An air cylinder lies along a flat plate and pushes forward. This part holds its nose and takes the whole reaction.

- Load: 376 N rearward, on an axis 22.2 mm above the plate, at every clamping stroke.
- Cylinder: a 28.5 mm shoulder behind the part, and a 5/8 in (15.9 mm) threaded nose, 12.7 mm long, passing forward through it. A nut 23.8 mm across flats and 9.5 mm thick must fit fully on the nose.
- Aim: the cylinder's tail pin, 131.7 mm behind the shoulder, must arrive within 0.3 mm of its height.
- Plate: M5 threads 12.3 mm behind the shoulder's face, 17.5 mm to each side of the axis.
- A second cylinder with the same mounting lies parallel, 45 mm away.
- Coolant mist.
- Quantity: 10 a year, no press tools.

Nose length settles the thickness: 12.7 less the 9.5 mm nut leaves 3.2 mm. A 3 mm S235 sheet fits. It is laser cut, bent once to an L with a 3 mm inside radius, and zinc plated against the mist.

The foot runs rearward under the cylinder, to the plate's threads. Its weakest section is at the two 5.5 mm screw holes: 376 N x 20.7 mm over 33.5 x 3² / 6 gives 155 MPa, against 235 MPa yield. The width is 44.5 mm, which leaves 0.5 mm to the neighbour's bracket.

A bend alone cannot aim a pin 131.7 mm away to 0.3 mm. So the shoulder's seat is milled 0.4 mm deep, square to the foot, from 7.5 mm up, just above the bend. The 16.4 mm nose hole is milled true to the foot as well. The upright narrows to a 14.3 mm radius crown, which backs the whole shoulder.

The model, in CadQuery:

```python
"""Foot bracket. From the milled seat of the cylinder's shoulder."""

import math
import cadquery as cq

M5_CLEAR = 5.5
AXIS_H = 22.2
SHEET, BEND_R = 3, 3
CORNER_R = 2
FOOT_W, FOOT_L, FOOT_SIDE_H, FOOT_CROWN_R = 44.5, 22.5, 12, 14.3
FOOT_SCREW_X, FOOT_SCREW_Y = 12.3, 17.5
SKIM, SKIM_FROM = 0.4, 7.5
NOSE_HOLE_D = 16.4  # for the 5/8 in pilot


def crown_tangent(radius, x, side_h):
    """Where a line from the top of a straight side touches a crown about the cylinder's axis."""
    dz = side_h - AXIS_H
    angle = math.atan2(dz, x) + math.copysign(math.acos(radius / math.hypot(x, dz)), x)
    return radius * math.cos(angle), AXIS_H + radius * math.sin(angle)


def crowned(radius, left, right, side_h):
    """Outline of an upright, from the plate up: straight sides, then tangents to the crown."""
    start, end = crown_tangent(radius, left, side_h), crown_tangent(radius, right, side_h)
    return (
        cq.Workplane("YZ")
        .moveTo(*start)
        .lineTo(left, side_h)
        .lineTo(left, 0)
        .lineTo(right, 0)
        .lineTo(right, side_h)
        .lineTo(*end)
        .threePointArc((0, AXIS_H + radius), start)
        .close()
    )


back = SKIM - SHEET
top = AXIS_H + FOOT_CROWN_R + 1
section = (
    cq.Workplane("XZ")
    .moveTo(FOOT_L, 0)
    .lineTo(back + BEND_R + SHEET, 0)
    .tangentArcPoint((back, BEND_R + SHEET), relative=False)
    .lineTo(back, top)
    .lineTo(SKIM, top)
    .lineTo(SKIM, SHEET + BEND_R)
    .tangentArcPoint((SKIM + BEND_R, SHEET), relative=False)
    .lineTo(FOOT_L, SHEET)
    .close()
)
outline = crowned(FOOT_CROWN_R, -FOOT_W / 2, FOOT_W / 2, FOOT_SIDE_H)

skim = (
    cq.Workplane("XY")
    .box(SHEET, FOOT_W, AXIS_H + FOOT_CROWN_R, centered=(False, True, False))
    .translate((0, 0, SKIM_FROM))
)
nose_hole = cq.Workplane("YZ").center(0, AXIS_H).circle(NOSE_HOLE_D / 2).extrude(-SHEET)
screw_holes = (
    cq.Workplane("XY")
    .pushPoints([(FOOT_SCREW_X, -FOOT_SCREW_Y), (FOOT_SCREW_X, FOOT_SCREW_Y)])
    .circle(M5_CLEAR / 2)
    .extrude(SHEET)
)

result = (
    section.extrude(FOOT_W / 2, both=True)
    .intersect(outline.extrude(FOOT_L, both=True))
    .edges("|Z and >X")
    .fillet(CORNER_R)
    .cut(skim)
    .cut(nose_hole)
    .cut(screw_holes)
)
```
